A rolling hood closes over a fixed rear wall with a 5 mm gap along the top, filled by a brush. Laser light at 1070 nm that gets through the brush must not leave in a straight line, and this part blocks it. It goes on the rear face of the hood's end tube, which is 40 mm high and 1,450 mm wide.

Measured down from the hood's top, the wall's upper edge is at 47 mm and the tops of its rivet heads are at 74.8 mm. The light guards down the hood's sides end at 73 mm. With the hood shut, the wall's back lies 2 mm ahead of the tube's rear face. Each year 60 are made.

A flat strip behind the wall is enough, because light that passes the gap then has to turn a corner. I laser-cut it from 2 mm 5052 sheet, 1,450 mm long and 73 mm high.

The height comes from both sides. It overlaps the wall's edge by 26 mm, and it ends 1.8 mm above the rivet heads, so it can't catch on them. It also meets the side strips there, but the edges only butt. Cutting and drilling errors can leave a crack between them, and light from the gap down the wall's side could pass straight out through it. So I have both joints filled with black sealant once the strips are riveted on, and wiped flush on both faces, with the hood rolled back to reach the front. Because the top strip lies flat on the tube, it keeps 2 mm from the wall when the hood is shut.

Five 4.1 mm rivet holes lie 20 mm below the top edge, on the tube's middle, 330 mm apart. The strip carries no load, so that only has to keep it flat. Powder coating finishes it.

The part in FreeCAD (millimetres):

```python
"""Top lap. z is the height over the floor, with the hood's top at 2250; x runs to the rear from the middle of the sheet."""

import FreeCAD as App
import Part
from FreeCAD import Vector

HOOD_W = 1450
HOOD_H = 1320
HOOD_Z = 930
BAR = 40
SKIN = 2
ROOF_Z = HOOD_Z + HOOD_H - BAR
RIVET_HOLE = 4.1
SEAL_GAP = 5
REAR_TOP = ROOF_Z - SKIN - SEAL_GAP
LAP = 26
LAP_RIVETS = (-660, -330, 0, 330, 660)
X = Vector(1, 0, 0)


def block(xs, ys, zs, r=0, along=Vector(0, 0, 1)):
    """A box between the given limits, its edges along one axis rounded by r."""
    box = Part.makeBox(xs[1] - xs[0], ys[1] - ys[0], zs[1] - zs[0], Vector(xs[0], ys[0], zs[0]))
    if r:
        edges = [e for e in box.Edges if e.tangentAt(e.FirstParameter).cross(along).Length < 1e-6]
        box = box.makeFillet(r, edges)
    return box


def about(size):
    return -size / 2, size / 2


def holes(shape, d, spots, way, depth):
    return shape.cut([Part.makeCylinder(d / 2, depth, Vector(*spot), way) for spot in spots])


# once riveted on, its joints with the side strips are filled with black sealant and wiped flush on both faces
strip = block(about(SKIN), about(HOOD_W), (REAR_TOP - LAP, HOOD_Z + HOOD_H), r=1, along=X)
strip = holes(strip, RIVET_HOLE, [(-SKIN / 2, y, ROOF_Z + BAR / 2) for y in LAP_RIVETS], X, SKIN)

result = strip
Part.show(result)
```
